This gear sits on its own axis in a servo and must be supported at both ends. Take the underside of its gear body as zero, heights upward.

A steel wheel with a 3.6 mm eye, 1.65 mm deep from zero, drives it and has to be joined to it permanently. It drives a hardened wheel of 49 teeth, module 0.3, 20°, shift −0.4, at 2.85 to 4.55 mm, whose axis is 9.0 mm away; the ratio should be near 4.5.

Bronze bushes, bore 2.0 mm and 1.6 mm long, are fixed on the axis. Their inner faces are at −0.05 and +4.75 mm.

In a jam it carries 0.14 N m and about 65 N at the upper bush; running free it turns at 1,000 rpm, both ways, greased. We can grind small shafts, but not small bores. 100,000 a year.

On 9.0 mm centres, 11 teeth at module 0.3 meet the 49-tooth wheel. The jam puts 0.14 / 0.00165 = 85 N on a 1.7 mm face, so the teeth need hardening: 42CrMo4 at 52 HRC.

A separate pin would need a bore inside a 2.7 mm root circle, and we could not grind it after hardening. I therefore cut the teeth on the shaft itself. Its journals are ground to 1.985 mm after hardening and reach 1.55 mm past each end of the gear body, inside the bushes.

The body is 4.55 mm long, which leaves 0.25 mm of end play in all. Its lowest 1.65 mm is turned down to 3.63 mm; these shortened teeth press into the 3.6 mm eye and lock the wheel. The full teeth above are 2.9 mm long and cover the driven wheel's whole width. A profile shift of +0.4 limits undercut and matches that wheel.

CAD program (FreeCAD, mm):

```python
"""Far pinion."""

import FreeCAD as App
import Part
from FreeCAD import Vector
from math import acos, cos, degrees, pi, radians, sin, tan

FINE_R = 0.15
PRESSURE_ANGLE, SHIFT = 20, 0.4
MODULE, TEETH, THIN = 0.3, 11, 0.02
TIP_D = MODULE * (TEETH + 2 + 2 * SHIFT)
# The shift at which the teeth come out thinned.
CUT_SHIFT = SHIFT - THIN / (2 * MODULE * tan(radians(PRESSURE_ANGLE)))

FAR_HUB_TOP = 33.0
BELL_TOP = 31.35
TRAIN_TOP = 35.9
FAR_EYE = 3.6
BITE = 0.03
BREAK = 0.1
SHAFT_D = 1.985
SHORT_JOURNAL = 1.55  # a short journal stands before the spigot, and one past the teeth
LENGTH = TRAIN_TOP - BELL_TOP
SPIGOT_L = FAR_HUB_TOP - BELL_TOP
Z_AXIS = Vector(0, 0, 1)


def turned(points):
    """Half a section, as (radius, z), revolved about Z."""
    corners = [Vector(r, 0, z) for r, z in points]
    section = Part.Face(Part.makePolygon(corners + corners[:1]))
    return section.revolve(Vector(0, 0, 0), Z_AXIS, 360)


def tooth_gaps(length):
    """The involute gaps; a tooth stands on +X."""
    pitch_r, pressure = MODULE * TEETH / 2, radians(PRESSURE_ANGLE)
    base_r, root_r = pitch_r * cos(pressure), pitch_r - MODULE * (1.25 - CUT_SHIFT)
    end_r = TIP_D / 2 + 0.02
    gap = MODULE * (pi / 2 - 2 * CUT_SHIFT * tan(pressure))

    def flank(r, side):
        roll = acos(min(base_r / r, 1))
        angle = gap / (2 * pitch_r) - (tan(pressure) - pressure) + (tan(roll) - roll)
        return Vector(r * cos(angle), side * r * sin(angle), 0)

    mid_r = (base_r + end_r) / 2
    outline = Part.Wire([
        Part.LineSegment(flank(root_r, 1), flank(base_r, 1)).toShape(),
        Part.Arc(flank(base_r, 1), flank(mid_r, 1), flank(end_r, 1)).toShape(),
        Part.Arc(flank(end_r, 1), Vector(end_r, 0, 0), flank(end_r, -1)).toShape(),
        Part.Arc(flank(end_r, -1), flank(mid_r, -1), flank(base_r, -1)).toShape(),
        Part.LineSegment(flank(base_r, -1), flank(root_r, -1)).toShape(),
        Part.Arc(flank(root_r, -1), Vector(root_r, 0, 0), flank(root_r, 1)).toShape(),
    ])
    one = Part.Face(outline).extrude(Vector(0, 0, length))
    return [one.rotated(Vector(0, 0, 0), Z_AXIS, (180 + 360 * i) / TEETH) for i in range(TEETH)]


def pinion_profile(length, eye, spigot_l):
    """The teeth are cut down to a spigot at z = 0."""
    tip, spigot = TIP_D / 2, (eye + BITE) / 2
    return [(spigot - BREAK, 0), (spigot, 2 * BREAK), (spigot, spigot_l), (tip, spigot_l), (tip, length - BREAK), (tip - BREAK, length)]


shaft = Part.makeCylinder(SHAFT_D / 2, SHORT_JOURNAL + LENGTH + SHORT_JOURNAL, Vector(0, 0, -SHORT_JOURNAL))
shaft = shaft.makeChamfer(FINE_R, [e for e in shaft.Edges if isinstance(e.Curve, Part.Circle)])

blank = turned([(0, 0), *pinion_profile(LENGTH, FAR_EYE, SPIGOT_L), (0, LENGTH)])
# the seam of the blank falls in a gap
blank = blank.rotated(Vector(0, 0, 0), Z_AXIS, 180 / TEETH)

pinion = shaft.fuse(blank).removeSplitter()
pinion = pinion.cut(tooth_gaps(LENGTH)).removeSplitter()

result = pinion
Part.show(result)
```
